Where two cable looms leave a cabinet for its door, something must hold them away from the door post, so that they hang clear of it with the door open at 110°. That is this part, one per cabinet, 100 a year.

It mounts on an upright steel flange, 1.5 mm thick, beside the door opening. The flange has two 3.3 mm holes at one height, 60 and 75 mm behind the frame's front.

The looms run vertically in 18 mm conduit. Their axes belong 70.5 and 96.5 mm from the flange, and 33.5 mm behind the frame's front. Each is held by a bought P-clip with an ear 15 mm wide. The clip's screw, a 5.5 mm tapping screw, sits 25 mm to one side of the conduit's axis, and its seat lies 11.5 mm behind that axis.

Allow 5 N forward on each conduit as the door swings. Dry indoor air.

The clips' seat has to lie 33.5 + 11.5 = 45 mm behind the frame's front, and reach well over 100 mm in from the flange. An angle does that with one fold: an arm of 132 mm across the opening and a foot of 38 mm on the flange.

The conduits are only 26 mm apart, too close for the clips' ears to lie between them. So the clips point away from each other, and their 4.4 mm pilot holes sit 45.5 and 121.5 mm from the flange. The foot has two 4.8 mm holes, 15 and 30 mm behind the seat, for 4.2 mm screws.

The arm is 24 mm high and 2 mm thick. At its root both pulls give 5 x (70.5 + 96.5) / (24 x 2² / 6) = 52 MPa, which mild steel bears easily.

Galvanised sheet, laser cut and folded, needs no coating afterwards. The arm's free corners are rounded to 5 mm.

The model, in OpenSCAD:

```openscad
// Loom bracket. Holds the door's looms so far from the upright that they clear it with the door wide open; the origin is its outer corner.

$fn = 96;

BOLT_HOLE = 4.8;  // for a 4.2 screw
WIDTH = 1016;
HALF = WIDTH / 2;
SHEET = 1.5;
PROFILE = 50;
OPENING = HALF - PROFILE;
PILOT = 4.4;
BRACKET_T = 2;
LOOM_CLAMP_EYE = 25;
LOOM_X = [360, 386];
LOOM_Y = 45;
LOOM_BRACKET = [132, 38, 24];
LOOM_BRACKET_SCREW_Y = [60, 75];

FLANGE_X = OPENING - SHEET;
BOTH = [-1, 1];

arm = LOOM_BRACKET[0];
foot = LOOM_BRACKET[1];
high = LOOM_BRACKET[2];
end_r = 5;
eps = 0.01;

function arc(centre, r, from, to, steps = 24) =
    [for (i = [0 : steps])
        let (a = from + (to - from) * i / steps)
        centre + r * [cos(a), sin(a)]];

// The section of bent sheet: its outer skin runs along the arm, round the origin and up the foot.
module folded(arm, foot, thick) {
    radius = thick;
    centre = [-radius - thick, radius + thick];
    polygon(concat(
        [[-arm, 0]],
        arc(centre, radius + thick, -90, 0),
        [[0, foot], [-thick, foot]],
        arc(centre, radius, 0, -90),
        [[-arm, thick]]
    ));
}

// The bracket seen from the front, with the arm's free end rounded.
module outline() {
    hull() {
        for (s = BOTH)
            translate([-arm + end_r, s * (high / 2 - end_r)])
                circle(end_r);
        translate([-end_r, -high / 2])
            square([end_r + 1, high]);
    }
}

difference() {
    intersection() {
        linear_extrude(high + 2, center = true)
            folded(arm, foot, BRACKET_T);
        translate([0, foot + 1, 0])
            rotate([90, 0, 0])
                linear_extrude(foot + 2)
                    outline();
    }

    // Loom clamps, in the arm
    for (i = [0, 1])
        translate([LOOM_X[i] + BOTH[i] * LOOM_CLAMP_EYE - FLANGE_X, -eps, 0])
            rotate([-90, 0, 0])
                cylinder(h = BRACKET_T + 2 * eps, d = PILOT);

    // Screws, in the foot
    for (y = LOOM_BRACKET_SCREW_Y)
        translate([-BRACKET_T - eps, y - LOOM_Y, 0])
            rotate([0, 90, 0])
                cylinder(h = BRACKET_T + 2 * eps, d = BOLT_HOLE);
}
```
